- Adapter between a robot's wrist flange and its gripper.
- Datum: wrist axis, u forward along the gripper.
- Above: flange ISO 9409-1-40-4-M6, 50 mm across, centred by a ground ring of 25 mm that is pressed into this part; a 6 mm pin at u = 20 sets the angle.
- Below: a gripper plate that begins at u = 38, with 5.5 mm holes at u = 50 and 72, 24 mm either side of the middle. A second gripper may be hung to the rear; it and its blank must stay within 180 mm of the axis, or they hit the beam under the arm when the arm draws back. Nothing on it may stand higher than this part's top: the wrist's stop passes 1 mm above that and the arm 9 mm, and cup stems like the front gripper's, which stand 26 mm above it, would hit the arm.
- A hardened stop pin, 20 mm across with an M8 x 6 stud, stands on top at u = 39. It ends the wrist's travel on a pad that takes 13 J over 12 mm.
- A 4 mm setting pin passes through at u = -64.
- Load: a 5 kg blank at u = 285 and 1 kg of gripper; 28 N m of torque.
- 300 a year.

A flat plate does all of this, so I cut the outline from 6 mm aluminium by laser. The 25 mm register, the pin holes and the threads are then made in one set-up, which keeps them true to each other.

The stop pin's 6 mm stud sets the thickness: it fills the plate and doesn't stand out below, where the gripper lies. The worst section is across the two front flange screws, at u = 14, where their 6.6 mm holes leave 62.8 mm of width. Blank and gripper bend it with about 16 N m, and 16,000/(62.8 x 6²/6) = 42 MPa, so hard lifts leave reserve.

The plate reaches from u = -73 to 82, about 10 mm beyond its outermost holes, and is 76 mm wide. Corners are rounded to 10 mm.

Four M5 threads take the gripper in front. The same pattern is repeated at u = -40 and -62 for a second one. That one covers the setting pin's hole, so its plate needs a 5 mm hole at u = -64, or it comes off whenever the wrist is set. The flange's M6 screws pass up through plain holes. The aluminium stays bare: anodising would narrow the press fits for ring and pin, and the marks that gripper changes leave do no harm.

The model, in OpenSCAD:

```openscad
// Wrist plate.

$fn = 96;

TOOL_PCD = 40;
TOOL_PILOT = 25;
WRIST_DOG_U = 39;
WRIST_ZERO = [-64, 0];
TOOL_T = 6;
WRIST_PLATE = [-73, 82];
WRIST_PLATE_W = 76;
TOOL_SCREWS = [for (u = [50, 72], v = [-24, 24]) [u, v]];
CLEAR_M6 = 6.6;
DOWEL_TIGHT = 5.99;
LEAD_IN = 0.5;
ZERO_PIN = 4.02;
eps = 0.01;

function circle_of(pcd, count, start = 0) =
    [for (k = [0 : count - 1])
        let (t = start + 360 * k / count)
        pcd / 2 * [cos(t), sin(t)]];

module rectangle(x0, x1, y0, y1, r) {
    offset(r = r)
        offset(delta = -r)
            translate([x0, y0])
                square([x1 - x0, y1 - y0]);
}

module drill(places, d) {
    for (p = places)
        translate([p[0], p[1], -eps])
            cylinder(d = d, h = TOOL_T + 2 * eps);
}

module lead_in(places, d) {
    for (p = places)
        translate([p[0], p[1], TOOL_T - LEAD_IN])
            cylinder(r1 = d / 2, r2 = d / 2 + LEAD_IN + eps, h = LEAD_IN + eps);
}

// A bored or reamed hole with its lead-in.
module seat(places, d) {
    drill(places, d);
    lead_in(places, d);
}

FLANGE_SCREWS = circle_of(TOOL_PCD, 4, 45);
CENTRING_SEAT = TOOL_PILOT - 0.02;

difference() {
    linear_extrude(TOOL_T)
        rectangle(WRIST_PLATE[0], WRIST_PLATE[1], -WRIST_PLATE_W / 2, WRIST_PLATE_W / 2, 10);
    seat([[0, 0]], CENTRING_SEAT);
    seat([[TOOL_PCD / 2, 0]], DOWEL_TIGHT);
    drill([[WRIST_DOG_U, 0]], 8);
    drill([WRIST_ZERO], ZERO_PIN);
    drill(FLANGE_SCREWS, CLEAR_M6);
    drill(concat(TOOL_SCREWS, [for (p = TOOL_SCREWS) [-p[0] + 10, p[1]]]), 5);  // the rear holes take a second tool
}
```
